This nose piece of a crash-prone quadcopter carries the flight camera and guards its lens; 800 a year. Datum: craft centre, nose +y, z from the floor plate's top. M3 screws come up at (±12, 24.8), (±11, 70.3), (0, 72.3); the deck lies at z 28 on M3 screws at (±12, 24.8) and can bring down 100 N. The plate is 2 mm thick; its nose is 31.6 mm wide and ends at y 76.6. The camera, 20 mm wide and high, tilts 0 to 40 degrees about y 52, z 15, between soft inserts, whose 11.5 x 7.5 mm oval plugs are squeezed into 11 x 7 mm seats. Its upper front edge swings at R10.85, its lens rim at R20.1. A 10 mm square radio receiver sits under the roof, and its dipole's soft 5.1 x 8.7 mm plug is squeezed into a 4.8 x 8.4 mm seat in the left side at y 31.6, z 12.9. The dipole lies outside, at x -21.4. A 30 g action camera mounts on top with one M3 screw, ahead of y 40. Propellers sweep beyond x ±23.

The receiver's dipole lies 5.7 mm off the left cheek, where metal would detune and shade it, so the cage cannot be metal. PA6 lets the signal through and is tough. Moulding forms two cheeks, roof, posts and nose bar in one piece, with 0.6 degrees of draft. Cheeks and roof are 2.2 mm thick; the cheeks thin to 0.9 mm at their front corners, and the posts to 1.3 mm beside their upper inserts. Slides make the openings in the cheeks.

- **Lens:** its rim reaches y 72.1. The cheeks' front corners reach 72.5 and the bumper 77.8, so a flat wall meets them first.
- **Roof:** its underside is 10.8 mm above the pivot, too low for a corner that swings at R10.85. A hollow of R11.3 clears it by 0.45 mm and leaves 1.7 mm of roof.
- **Stops:** two ribs meet the level camera, and the roof's front edge meets the lens at 40 degrees.
- **Screws:** there are seats for eight M3 inserts. The posts are cored between theirs, to keep the wall even.
- **Action camera:** a rim round its insert stops the mount from turning.

A lip under the bumper covers the floor plate's edge.

CAD program (CadQuery, mm):

```python
"""Camera cage."""

from math import asin, atan2, cos, hypot, radians, sin, tan
import cadquery as cq

DIAGONAL, DIAGONAL_ANGLE, ARM_ANGLE = 168, 35, 34
MOTOR_X, MOTOR_Y = DIAGONAL / 2 * cos(radians(DIAGONAL_ANGLE)), DIAGONAL / 2 * sin(radians(DIAGONAL_ANGLE))
PLATE_T, ARM_T, DECK = 2, 4, 22
Z_FRONT = 3  # height of the floor plate's underside over the ground
Z_ARM = Z_FRONT + PLATE_T
Z_REAR = Z_ARM + ARM_T
Z_FLOOR = Z_REAR + PLATE_T
Z_TOP = Z_FLOOR + DECK
M3_CLEAR = 3.2
INSERT_D = 4


def pair(x, y):
    return [(x, y), (-x, y)]


def polar(r, angle):
    return r * cos(radians(angle)), r * sin(radians(angle))


def both(half):
    """A whole outline from the circles of its right half."""
    return half + [(-x, y, r) for x, y, r in reversed(half) if x]


def grown(circles, by):
    return [(x, y, r + by) for x, y, r in circles]


def tangents(circles):
    """Start and end of the straight from each circle to the next."""
    runs = []
    for (x0, y0, r0), (x1, y1, r1) in zip(circles, circles[1:] + circles[:1]):
        a = atan2(y1 - y0, x1 - x0) + asin((r0 - r1) / hypot(x1 - x0, y1 - y0))
        runs.append(((x0 + r0 * sin(a), y0 - r0 * cos(a)), (x1 + r1 * sin(a), y1 - r1 * cos(a))))
    return runs


def outline(circles, plane="XY", offset=0):
    """The belt that runs anticlockwise round circles (x, y, r); r < 0 is a hollow."""
    runs = tangents(circles)
    belt = cq.Workplane(plane).workplane(offset=offset).moveTo(*runs[0][0])
    for (_, end), (following, _) in zip(runs, runs[1:] + runs[:1]):
        belt = belt.lineTo(*end).tangentArcPoint(following, relative=False)
    return belt.close()


def along_arm(u, v=0):
    """Where a point of the front right arm lies: u outward from the motor, v across."""
    c, s = polar(1, ARM_ANGLE)
    return MOTOR_X + u * c - v * s, MOTOR_Y + u * s + v * c


ARM_SCREW_U, EAR_R = -58.8, 4.8
EAR_X, EAR_Y = along_arm(ARM_SCREW_U)
POST_X, POST_Y = 12, 24.8
NOSE_SCREWS = pair(11, 70.3) + [(0, 72.3)]
NOSE = [(10.8, 70, 5), (0, 38.6, 38)]
FRONT_PLATE = both([(0, -50.5, -35), (EAR_X, -EAR_Y, EAR_R), (38.3, 0, -19), (EAR_X, EAR_Y, EAR_R), (37.8, 36, -22), *NOSE])
CAGE_H, CAGE_HALF, CAGE_WALL, CAGE_DRAFT, CAGE_REAR = Z_TOP - Z_ARM, 15.8, 2.2, 0.6, 21.2
CAGE_INSIDE, CAGE_FILLET = CAGE_HALF - CAGE_WALL, 0.6
CAGE_PLAN = both([(CAGE_HALF - 3.5, CAGE_REAR + 3.5, 3.5), *NOSE])
CAGE_ROOM = both([(6, 16, 2.3), (11.6, 25.4, -3.3), (CAGE_INSIDE - 1.1, 29.9, 1.1), (CAGE_INSIDE - 1.5, 65, 1.5), (0, 30, 38.4)])
BUMPER_T, BUMPER_H, LIP_H, LIP_FROM, LIP_PLAY, BAR_H = 1.2, 3, 1.7, 68, 0.15, 4
BUMPER = both([(13, 63, 2), *grown(NOSE, BUMPER_T)])
ROOF_END = 55.5  # the lens meets the roof here at full tilt
GUARD_Y, GUARD_Z, GUARD_R = 66.5, 24, 6  # the cheeks' front corners stand ahead of the lens at every tilt
CAGE_PROFILE = [(15, -5, 1), (82, -5, 1), (82, 3.5, 1), (79, 10.5, -6), (GUARD_Y, GUARD_Z, GUARD_R), (ROOF_END + 0.5, CAGE_H + 8, -8), (15, CAGE_H - 1, 1)]
STOP_X, STOP_Y, STOP_W, STOP_L = 5, 45, 1.3, 3  # two ribs under the roof stop the camera when it is level
MOUNT_Y, MOUNT_D, MOUNT_H, MOUNT_W, MOUNT_L, MOUNT_RIM = 48.7, 7.2, 3, 18, 12.6, 1.3
MOUNT_R, MOUNT_DRAFT = 2.5, 1
MOUNT = both([(MOUNT_W / 2 - MOUNT_R, MOUNT_Y - MOUNT_L / 2 + MOUNT_R, MOUNT_R), (MOUNT_W / 2 - MOUNT_R, MOUNT_Y + MOUNT_L / 2 - MOUNT_R, MOUNT_R)])
POST_INSERT_L, SHORT_INSERT_L = 6, 4
PIVOT_Y = 52
PIVOT_Z = 15
SWING_R, SWING_W = 11.3, 21  # a hollow in the roof, round the pivot, lets the camera's upper front edge swing through
SEAT = [(PIVOT_Y - 2, PIVOT_Z, 3.5), (PIVOT_Y + 2, PIVOT_Z, 3.5)]
DIPOLE_Y = 31.6
DIPOLE_Z = 12.9
DIPOLE_SEAT = [(0, -1.8, 2.4), (0, 1.8, 2.4)]
CHEEK_WINDOWS = [
    [(36, 5.5, 1.8), (52, 5, 1.5), (41.5, 11.5, 1.8)],
    [(41.5, 18.5, 1.8), (47, 22.5, 1.3), (35.5, 22.5, 1.3)],
    [(60, 6.8, 1.8), (66, 6.8, 1.8), (65.5, 22, 2)],
]
CAMERA_W = 20


def drafted(circles, z0, z1, way=-1, draft=CAGE_DRAFT):
    """A prism that narrows (way = -1) or widens toward z1 by the draft."""
    end = grown(circles, way * abs(z1 - z0) * tan(radians(draft)))
    wires = [outline(circles, offset=z0).val(), outline(end, offset=z1).val()]
    return cq.Workplane(obj=cq.Solid.makeLoft(wires, True))


def post_holes(mouth, way):
    """Room for an insert in each post, and a tapered core beyond it that keeps the post's wall even."""
    deep = (CAGE_H - CAGE_WALL) / 2
    steps = [(0, 0), (INSERT_D / 2, 0), (INSERT_D / 2, POST_INSERT_L), (1.75, POST_INSERT_L + 0.5), (1.6, deep), (0, deep)]
    hole = (
        cq.Workplane("XZ")
        .polyline([(r, mouth + way * z) for r, z in steps])
        .close()
        .revolve(360, (0, 0, 0), (0, 1, 0))
    )
    return hole.translate((POST_X, POST_Y, 0)).union(hole.translate((-POST_X, POST_Y, 0)))


def cage_skin():
    """The cage's outside, with the hollows that open upward."""
    top = GUARD_Z + GUARD_R + 1
    front_gap = both([(CAGE_INSIDE - 0.9, 65, 1), (CAGE_INSIDE - 0.9, 90, 1)])
    bumper = outline(BUMPER).extrude(BUMPER_H).faces(">Z").edges().fillet(BUMPER_T - 0.2)
    rim = drafted(MOUNT, CAGE_H, CAGE_H + MOUNT_H, draft=MOUNT_DRAFT).cut(
        drafted(grown(MOUNT, -MOUNT_RIM), CAGE_H, CAGE_H + MOUNT_H, 1, MOUNT_DRAFT)
    )
    boss = cq.Workplane(origin=(0, MOUNT_Y, CAGE_H)).circle(MOUNT_D / 2).extrude(MOUNT_H, taper=MOUNT_DRAFT)
    return (
        drafted(CAGE_PLAN, 0, top)
        .intersect(outline(CAGE_PROFILE, "YZ").extrude(2 * CAGE_HALF, both=True))
        .cut(drafted(front_gap, BAR_H, top, 1))
        .union(bumper)
        .cut(post_holes(CAGE_H, -1))
        .union(rim)
        .union(boss)
        .copyWorkplane(cq.Workplane("XY", origin=(0, 0, CAGE_H + MOUNT_H)))
        .pushPoints([(0, MOUNT_Y)])
        .cboreHole(M3_CLEAR, INSERT_D, SHORT_INSERT_L, MOUNT_H + CAGE_WALL)
    )


def cage_room():
    """The room between the cheeks, under the roof."""
    under_roof = CAGE_H - CAGE_WALL
    roof = cq.Workplane(origin=(0, 0, under_roof)).box(4 * CAGE_HALF, 2 * ROOF_END, CAGE_H, centered=(True, True, False))
    swing = cq.Workplane("YZ").moveTo(PIVOT_Y, PIVOT_Z).circle(SWING_R).extrude(SWING_W / 2, both=True)
    stops = (
        cq.Workplane(origin=(0, 0, PIVOT_Z + CAMERA_W / 2))
        .pushPoints(pair(STOP_X, STOP_Y))
        .rect(STOP_W, STOP_L)
        .extrude(CAGE_WALL)
    )
    return (
        drafted(CAGE_ROOM, 0, GUARD_Z + GUARD_R + 2)
        .cut(roof)
        .edges()
        .filter(lambda e: abs(e.Center().z - under_roof) < 0.01 and e.Center().y < ROOF_END - 1)
        .fillet(CAGE_FILLET)
        .union(swing)
        .cut(stops)
    )


def cheek_windows():
    """Insert seats, dipole seats and lightening windows in both cheeks."""
    windows = outline(SEAT, "YZ", CAGE_INSIDE - 2).extrude(10)
    for window in [[(DIPOLE_Y + y, DIPOLE_Z + z, r) for y, z, r in DIPOLE_SEAT], *CHEEK_WINDOWS]:
        windows = windows.union(outline(window, "YZ", CAGE_INSIDE - 2).extrude(10))
    return windows.mirror("YZ", union=True)


# the bumper's lip covers the nose of the front plate
lip = (
    outline(BUMPER)
    .extrude(-LIP_H)
    .cut(outline(grown(FRONT_PLATE, LIP_PLAY)).extrude(-LIP_H))
    .intersect(cq.Workplane(origin=(0, LIP_FROM, 0)).box(4 * CAGE_HALF, 2 * CAGE_HALF, 4 * LIP_H, centered=(True, False, True)))
)

result = (
    cage_skin()
    .union(lip)
    .cut(cage_room())
    .cut(cheek_windows())
    .cut(post_holes(0, 1))
    .cut(cq.Workplane().pushPoints(NOSE_SCREWS).circle(INSERT_D / 2).extrude(BAR_H))
)
```
